- Sits between a quadcopter's frame plate and the battery strapped beneath it. It keeps the strap taut and stops the battery from rattling.
- Datum: centre of the plate's underside, x forward, y left.
- Battery: a soft pouch 30 x 20 x 8.5 mm, 11 g, its long side along x.
- Strap: its two legs pass down through the plate from 5.1 mm to the left and right of centre.
- Motor plugs pass up through the plate from 6.4 mm fore and aft of centre.
- Motor wires hang 1.65 mm below the plate, and the battery must not press on them.
- Load: about 3.3 N from the battery in a hard knock.
- The battery is changed after every flight of a few minutes, indoors.
- 3,000 are needed a year.

The strap needs something springy to pull against, and the pouch must not bear on a hard edge. Foam does both, and a die cuts it from adhesive-backed sheet at little cost. The adhesive keeps it on the plate when the battery slides out.

The strap and the plugs bound its outline. At 9 mm wide it fits between the strap's legs, 10.2 mm apart, and at 12 mm long it stops 0.4 mm short of the plugs at each end. The corners have 1 mm radii, so they don't lift easily.

I choose 3 mm foam and let the strap squeeze it by 30 %. The 2.1 mm that remain hold the battery 0.45 mm clear of the hanging wires. Thinner 2 mm foam would squeeze to 1.4 mm and press the pouch on them.

The part in OpenSCAD (millimetres):

```openscad
// Cell pad, drawn up from its battery face at z = 0; its adhesive face, at z = 3, meets the plate's underside.

$fn = 96;

CELL_PAD = [12, 9, 3];
PAD_R = 1;

module rounded_rectangle(size, r) {
    offset(r = r)
        square([size[0] - 2 * r, size[1] - 2 * r], center = true);
}

module pad(size) {
    linear_extrude(height = size[2])
        rounded_rectangle(size, PAD_R);
}

pad(CELL_PAD);
```
